Two air valves have to stand side by side on the outside of a machine's upright 10 mm side board. Each valve body is 22 mm wide and 30 long, stands 60 mm tall with its coil and weighs 0.13 kg. Its underside has two M4 threads, 6 mm deep and 18 mm apart along the 30 mm side. The air ports are in the two short ends, 12 mm above the underside, and these must face along the board so that hoses run beside it.

The board has two 4.5 mm holes, 20 mm apart on a level line, 16 mm below the height at which the valves stand. Hoses are pushed in and pulled out by hand. The room is dry, and we need two of these a year.

The valves stand one behind the other, out from the board: the first centred at 16 mm, the second at 40. That leaves 5 mm to the board and 2 mm between the bodies, and keeps all the ports free at both ends.

A shelf 3 mm thick, 32 wide and 51 long carries them. It joins a 4 mm back plate that reaches 23 mm down, past the two bolts. With the outer valve so far out, a thin shelf would nod under the valves' weight and whenever a hand presses down on them, so a 3 mm rib runs under its middle, deepest at the plate. It passes between the valve screws. The push on a hose runs along the board, and there the shelf bends across its stiff 32 mm width. But the ports lie 12 mm above the shelf, so the push also twists it: 30 N at 13.5 mm from the shelf's middle is 0.4 Nm. That puts about 4 MPa into the shelf, which PETG bears easily, and tips the outer valve by at most about 4 degrees until the hand lets go.

It is solid PETG, printed upside down: the shelf lies flat on the bed, and plate and rib rise from it without supports.

The model, in build123d:

```python
"""Twin valve bracket."""

import math
from functools import cache
from build123d import *

X, Y, Z = Vector(1, 0, 0), Vector(0, 1, 0), Vector(0, 0, 1)
SIDES = (-1, 1)
CUT = Mode.SUBTRACT
M4_CLEAR = 4.5
VALVE_X = (16, 40)
VALVE_SCREW = 9
VALVE_BOLTS = [(-10, -16), (10, -16)]


def aim(at, way, across=None):
    """A place at a point, with its z along way."""
    way = Vector(way).normalized()
    return Location(Plane(Vector(at), across or (Y if abs(way.X) > 0.9 else X), way))


def about(half, middle=0):
    return middle - half, middle + half


def boss(d, at, way, length, mode=Mode.ADD):
    with Locations(aim(at, way)):
        Cylinder(d / 2, length, align=(Align.CENTER, Align.CENTER, Align.MIN), mode=mode)


def bore(d, at, way, depth):
    boss(d, at, way, depth, CUT)


def outline(points):
    """A face in XY from corners (x, y) or (x, y, radius), its normal up."""
    turn = sum(a[0] * b[1] - b[0] * a[1] for a, b in zip(points, [*points[1:], points[0]]))
    face = Face(Wire.make_polygon([p[:2] for p in (points if turn > 0 else points[::-1])]))
    for x, y, radius in (p for p in points if len(p) == 3):
        face = face.fillet_2d(radius, [min(face.vertices(), key=lambda v: math.hypot(v.X - x, v.Y - y))])
    return face


def prism(points, axis, span, mode=Mode.ADD, at=Location()):
    """An outline extruded between two values: (y, z) along "x", (x, z) along "y", (x, y) along "z"."""
    plane, way = {"x": (Plane.YZ, X), "y": (Plane.XZ, Y), "z": (Plane.XY, Z)}[axis]
    face = outline(points).moved(at * Pos(way * span[0]) * Location(plane))
    extrude(face, span[1] - span[0], dir=(at * Pos(way)).position - at.position, mode=mode)


def valve_bracket(count):
    """Origin: on the side board's outer face, midway between its two holes and level with the valves' undersides; x points away from the board."""
    reach = VALVE_X[count - 1] + 11
    with BuildPart() as bracket:
        prism([(0, 0), (reach, 0), (reach, -3), (4, -3, 1), (4, -23), (0, -23)], "y", about(16))
        prism([(3, -2), (reach, -2), (reach, -9), (3, -22)], "y", about(1.5))
        for y, z in VALVE_BOLTS:
            bore(M4_CLEAR, (0, y, z), X, 4)
        for x in VALVE_X[:count]:
            for s in SIDES:
                bore(M4_CLEAR, (x, s * VALVE_SCREW, 0), -Z, 3)
    return bracket.part


@cache
def make_twin_valve_bracket():
    return valve_bracket(2)


result = make_twin_valve_bracket()
```
